This piece is the back of the thumb on a glove that exercises weak hands. An air bellows is clipped along it and curls the thumb through 100 degrees; the back must follow without using up the drive's force.

x = 0 is the root, y = 0 the thumb's middle line.

- Joints: at x = 2 and 50, 9 mm below the middle of the piece.
- Drive: at its rated 80 kPa the air in the bellows pushes with 9.8 N, 12.5 mm above the middle of the piece. In a full curl the stretched folds hold back up to 2.1 N of this.
- A cloth tab 16 mm wide laps over it from x = -2 to 6.
- Five clip seats, 7 mm long, sit at 13.5 mm pitch from x = 13.5, and a cap seat at x = 84. Each clip seat is sewn on by one row of stitches across its middle, so the cloth can stretch under it, and the cap seat by two rows 8 mm apart, all while the piece lies flat.
- A loop round the thumb meets both edges, at y = +/-16.5, from x = 35 to 50.
- A tip pocket has a flange 33 mm wide from x = 59 to 102, its end rounded with 15 mm corners.
- Worn against skin, indoors.
- Quantity: 30,000 a year.

A 100 degree curl lengthens the back by 1.75 x 9 = 16 mm, or 19% of the 81 mm that the bellows spans. The cloth has to give this, so I take a high-stretch neoprene faced with nylon jersey, 2 mm thick, of 0.35 MPa modulus at most. At full width it pulls with 0.35 x 0.19 x 66 mm2 = 4.4 N. About a joint that is 4.4 x 9 = 40 Nmm, against the bellows' (9.8 - 2.1) x (12.5 + 9) = 166 Nmm at least: the cloth takes a quarter of the drive at most.

The piece is unbroken from root to tip, because a seam across it would stop the stretch over a joint. It is cut with the stretch along x, by a steel-rule die, and stays flat for sewing.

The outline follows its neighbours. It starts 16 mm wide under the tab, reaches 33 mm at x = 35 where the loop begins, and ends at x = 102 with the pocket's own 15 mm corners, so that one edge seam catches all the layers. On one side it stays narrow for longer, 9 mm from the middle line at x = 24.

CAD program (build123d, mm):

```python
"""Thumb back."""

import math
from build123d import *

PITCH = 13.5  # from clip seat to clip seat
SPIGOT_X = 2.25  # from here on the bellows is free to bend
LONG, SHORT = 7, 6  # pitches of a digit
CLOTH = 2
HOOK_T = 1
THUMB_SIDE = [(7, 20, 12), (12, 43, 20), (8, 57, 10), (4, 48, 16)]  # flat, then a bend's angle and radius
LITTLE_SIDE = [(7, 23, 10), (14, 20, 10), (14, 82, 10), (None, 67, 18)]  # the last flat closes the cuff
CUFF_L = 42
CUFF_BACK = (9, 18)  # how far the cuff runs back on the hand's back, at its thumb side and at its other
LIFTS = {"ring": (63, 11), "little": (56, 18)}  # tabs that flare from the cuff: x and angle
LIFT_R = 20
TAB_W = 16
BACK_X = -2
FINGER_W, THUMB_W = 28, 33
TIP_PAST, TIP_FLAT = 21, 3  # cloth past the last pitch, and the straight between its two corners
FINGER = [("knuckle", SPIGOT_X, 75), ("middle joint", 4 * PITCH, 60), ("end joint", 6 * PITCH, 45)]
DIGITS = {
    "thumb": (62, 7, 30, SHORT, 35, [("knuckle", SPIGOT_X, 45), ("end joint", 50, 55)]),
    "index": (87, -2, 3, LONG, 39, FINGER),
    "middle": (94, -7, -14, LONG, 37, FINGER),
    "ring": (86, -8, -22, LONG, 38, FINGER),
    "little": (78, -10.5, -32, SHORT, 27, [("knuckle", SPIGOT_X, 60), ("middle joint", 3 * PITCH, 55), ("end joint", 5 * PITCH, 45)]),
}
WEBS = {("middle", "index"): (0, 26.5, 2), ("middle", "ring"): (2, 31, 2), ("ring", "little"): (2, 26, 0)}
CROTCH_R = 3
BACK_EDGES = {"thumb": {1: [(12, 13)], -1: [(24, -9)]}, "index": {1: [(BACK_X, 13), (14, 11), (19, 18.5, 1), (29, FINGER_W / 2, 10)]}, "little": {-1: [(10, -12)]}}


def outline(points):
    """A face through corners (x, y) or (x, y, radius)."""
    with BuildSketch() as sketch:
        turn = sum(a[0] * b[1] - a[1] * b[0] for a, b in zip(points, [*points[1:], points[0]]))
        Polygon(*[tuple(p[:2]) for p in points][:: 1 if turn > 0 else -1], align=None)
        for radius in dict.fromkeys(p[2] for p in points if p[2:]):
            corners = sketch.vertices()
            fillet([min(corners, key=lambda v: math.dist((v.X, v.Y), p[:2])) for p in points if p[2:] == (radius,)], radius)
    return sketch.face()


def spot(place, x=0, y=0, z=0):
    return (place * Pos(x, y, z)).position


def allowance(angle, radius, t=CLOTH):
    return math.radians(abs(angle)) * (radius + t / 2)


def bend_frame(bend):
    start, end = Vector(*bend[0]), Vector(*bend[1])
    return Plane(start, x_dir=end - start, z_dir=(0, 0, 1)).location, (end - start).length


def beyond(bend, t=CLOTH):
    """Where the cloth left of a bend (from, to, angle, radius) goes; a positive angle folds it up."""
    (frame, _), angle, radius = bend_frame(bend), bend[2], bend[3]
    half, pivot = allowance(angle, radius, t) / 2, t + radius if angle > 0 else -radius
    return frame * Pos(0, -half, pivot) * Rot(angle, 0, 0) * Pos(0, -half, -pivot) * frame.inverse()


def side_of_wrap(rows, side, closing=0):
    """For each bend of one side: the y at which it starts and ends on the pattern, its angle and radius."""
    y, out = 0, []
    for flat, angle, radius in rows:
        start = y + side * (closing if flat is None else flat)
        y = start + side * allowance(angle, radius)
        out.append((start, y, angle, radius))
    return out


def long_bend(row, length=CUFF_L):
    start, end, angle, radius = row
    return (*[(-CUFF_BACK[1], (start + end) / 2), (length, (start + end) / 2)][:: 1 if end > start else -1], -angle, radius)


def strip_place(rows):
    """Where the strip of the wrap beyond these bends lies."""
    return math.prod((beyond(long_bend(row)) for row in rows), start=Location())


def cuff_gap(closing):
    return spot(strip_place(THUMB_BENDS).inverse() * strip_place(side_of_wrap(LITTLE_SIDE, -1, closing)), z=CLOTH).Z + HOOK_T


THUMB_BENDS = side_of_wrap(THUMB_SIDE, 1)
LITTLE_BENDS = side_of_wrap(LITTLE_SIDE, -1, cuff_gap(0) / (cuff_gap(0) - cuff_gap(1)))
STRIPS = {  # the wrap's flat strips: the bends before each, and its edges on the thumb's side and the other
    "thumb": (THUMB_BENDS[:2], THUMB_BENDS[2][0], THUMB_BENDS[1][1]),
    "index": (THUMB_BENDS[:1], THUMB_BENDS[1][0], THUMB_BENDS[0][1]),
    "middle": ([], THUMB_BENDS[0][0], LITTLE_BENDS[0][0]),
    "ring": (LITTLE_BENDS[:1], LITTLE_BENDS[0][1], LITTLE_BENDS[1][0]),
    "little": (LITTLE_BENDS[:2], LITTLE_BENDS[1][1], LITTLE_BENDS[2][0]),
}
LIFT_BENDS = {name: ((x, STRIPS[name][1]), (x, STRIPS[name][2]), angle, LIFT_R) for name, (x, angle) in LIFTS.items()}


def root_on_pattern(name):
    x, y, splay = DIGITS[name][:3]
    return Pos(x, sum(STRIPS[name][1:]) / 2 + y) * Rot(0, 0, splay)


def root_place(name):
    return strip_place(STRIPS[name][0]) * (beyond(LIFT_BENDS[name]) if name in LIFTS else Location()) * root_on_pattern(name)


def digit_width(name):
    return THUMB_W if name == "thumb" else FINGER_W


def web_seam(under, over):
    """The ends of the line along which two neighbouring backs meet."""
    *ends, lap = WEBS[under, over]
    low, high = root_place(under) * Pos(0, 0, 0 if lap else -CLOTH), root_place(over) * Pos(0, 0, -CLOTH)
    height = lambda x, y: spot(high.inverse() * low, x, y).Z
    return [low * Pos(x, height(x, 0) / (height(x, 0) - height(x, 1))) for x in ends]


def back_edges(name):
    """The corners of a back from its root to where it has its full width: on its thumb side (1), and on its other side (-1)."""
    edges, half, loop = dict(BACK_EDGES.get(name, {})), digit_width(name) / 2, DIGITS[name][4]
    for pair in (pair for pair in WEBS if name in pair):
        ends = [spot(root_place(name).inverse() * end) for end in web_seam(*pair)]
        side, lap = (1 if ends[1].Y > 0 else -1), WEBS[pair][2] * (name == pair[1])
        corners = [(end.X, end.Y + side * lap) for end in ends]
        x, y = corners[1]
        edges[side] = corners + [(x + 1, side * half, CROTCH_R)] * (abs(y) > half + CROTCH_R)
    return {side: corners + [(loop, side * half)] * (abs(corners[-1][1]) != half) for side, corners in edges.items()}


def tip_corners(end, width):
    return [(end, side * width / 2, (width - TIP_FLAT) / 2) for side in (1, -1)]


def back_pattern(name):
    """One piece from the tab to the fingertip, cut with the cloth's stretch along it."""
    edges = back_edges(name)
    return [(BACK_X, TAB_W / 2), *edges[1], *tip_corners(DIGITS[name][3] * PITCH + TIP_PAST, digit_width(name)), *edges[-1][::-1], (BACK_X, -TAB_W / 2)]


pattern = back_pattern("thumb")
t = CLOTH

with BuildPart() as cloth:
    extrude(outline(pattern), amount=t, dir=(0, 0, 1))

result = cloth.part
```
